The last pole of the lower cell row lies deep under a shelf. Bring it out to the rear, where a technician can bolt the next conductor to it.

From the centre of the pole's flat top, 18 mm across:

- The pole has an upright M6 stud with a nut. Its place varies by 1.75 along the row.
- The next conductor is a flexible copper stack, 20 wide, hanging from above. Its front face is upright, 59.85 behind the pole. One M6 bolt, 14.3 above the pole's top, joins it from behind; no nut can be held on the far side.
- An insulating cover lies 24.9 above the pole.

The current is 150 A continuous, at 3.5 A/mm² or less between joints. The stack takes up movement, so this piece may be rigid; a spanner steadies it while the bolt is tightened. Surroundings are dry, up to 40 °C. Yearly number: 300.

What is wanted here is a firm seat for a bolted joint, since the neighbour does the flexing. A solid strap of copper ETP, lasered, bent and tinned, gives that. At 20 × 3 it has 60 mm² and carries 2.5 A/mm².

It runs back level from the pole and turns up, so that its rear face stands at 59.85 and meets the hanging conductor flat. The upright ends 23.8 above the pole's top, 1.1 lower than the cover's underside.

With no access to the far side, the thread must be in the strap. An 8.7 hole takes a pressed-in M6 nut. The nut's body is 11 across and starts 2.8 above the end of the bend, so it sits on flat copper. The hole is drilled after bending, because so close to the bend it would be drawn out of shape.

At the pole a 10 × 7 slot lets the stud lie 2 mm off either way.

CAD program (CadQuery, mm):

```python
"""Tier strap. Brings the lower tier's rear pole (the origin) out to where it can be reached under the shelf, and has a clinch nut there."""

import cadquery as cq

SHEET = 1.5  # thickness of the tray under the cells
CLINCH = {3: (4.2, 6.3, 1.5), 4: (5.4, 7.9, 2), 5: (6.4, 8.7, 2), 6: (8.7, 11, 4)}  # hole, body, height
CELL_T = 71.7
POLE_TOP = 207.2
CELLS = 8  # a tier
LINER = 1
SEPARATOR = 0.5
FOAM_SQUEEZED = 3.7
CELL_PITCH = CELL_T + SEPARATOR + FOAM_SQUEEZED
SHIMS = 2  # at each end, as thick as a liner
STACK = (CELLS - 1) * CELL_PITCH + CELL_T + 2 * (1 + SHIMS) * LINER
STACK_REAR = 684
STACK_Y = STACK_REAR - STACK / 2
CELL_DY = [(k - (CELLS - 1) / 2) * CELL_PITCH for k in range(CELLS)]
LAST_Y = STACK_Y + CELL_DY[-1]
CELL_Z = SHEET + LINER
BAR_T = 3
BAR_W = 20
END_SLOT = (10, 7)
LINK_Z = CELL_Z + POLE_TOP
RISER_Y = 705  # the face on which the hanging conductor and this strap lap
STRAP_REACH = RISER_Y - LAST_Y
LAP_Z, LAP_END, STRAP_TOP = 224, 11, 233.5

# the bent bar
part = (
    cq.Workplane("YZ")
    .polyline([
        (-LAP_END, 0),
        (STRAP_REACH, 0),
        (STRAP_REACH, STRAP_TOP - LINK_Z),
        (STRAP_REACH - BAR_T, STRAP_TOP - LINK_Z),
        (STRAP_REACH - BAR_T, BAR_T),
        (-LAP_END, BAR_T),
    ])
    .close()
    .extrude(BAR_W / 2, both=True)
    .edges(cq.selectors.NearestToPointSelector((0, STRAP_REACH - BAR_T, BAR_T)))
    .fillet(BAR_T)
    .edges(cq.selectors.NearestToPointSelector((0, STRAP_REACH, 0)))
    .fillet(2 * BAR_T)
)

# slot for the pole
part = part.cut(cq.Workplane("XY").slot2D(*END_SLOT, angle=90).extrude(BAR_T))

# hole for the clinch nut
part = part.cut(
    cq.Workplane("XZ", origin=(0, STRAP_REACH, LAP_Z - LINK_Z))
    .circle(CLINCH[6][0] / 2)
    .extrude(BAR_T)
)

result = part
```
